- Roof over the rails and belt of a table axis; keeps dropped parts out. One per machine, 50 a year.
- Datum: middle of the axis, on the deck.
- It rests only on two end blocks, whose tops are 27 mm up and reach from 168 to 176 mm each way along the axis. M3 threads lie at 171.5 mm along and 51 mm to each side.
- A saddle runs beneath it, its top 25.5 mm up.
- Risers on the saddle pass along both sides, 68 mm from the centreline; the table they carry has its underside 47 mm up.
- Load: 20 N from a hand or a dropped fixture at mid-span, without touching the saddle. When the table hits a buffer, the cover ties the end blocks with about 300 N.
- Dry argon or room air.

The saddle leaves 1.5 mm under a span of 336 mm, so stiffness sets the thickness. A 134 mm wide aluminium strip 3 mm thick sags 0.75 mm under 20 N and 0.1 mm under its own weight. At 2 mm the same load would give 2.5 mm and rub.

The sheet is 352 mm long, flush with the outer faces of the end blocks. At 134 mm wide it stays 1 mm clear of the risers.

Four M3 screws hold it. Their heads are countersunk, so the cones locate the sheet and carry the tie load, about 150 N each, without slipping in the holes.

It is flat 5052, cut by laser, countersunk and anodised.

The model, in CadQuery:

```python
"""Y cover."""

import cadquery as cq

CLEARANCE = {3: 3.4, 4: 4.5, 5: 5.5, 6: 6.6, 8: 9.0}

Y_END, Y_END_T, Y_COVER_W, Y_COVER_Z, Y_COVER_T = 168, 8, 134, 27, 3
Y_COVER_SCREWS = 3  # M3, countersunk

result = (
    cq.Workplane("XY", origin=(0, 0, Y_COVER_Z))
    .rect(2 * (Y_END + Y_END_T), Y_COVER_W)
    .extrude(Y_COVER_T)
    .edges("|Z")
    .fillet(1)
    .faces(">Z")
    .workplane(origin=(0, 0, Y_COVER_Z + Y_COVER_T))
    .rarray(2 * (Y_END + Y_END_T / 2 - 0.5), 2 * 51, 2, 2)
    .cskHole(CLEARANCE[Y_COVER_SCREWS], 2.24 * Y_COVER_SCREWS, 90)
)
```
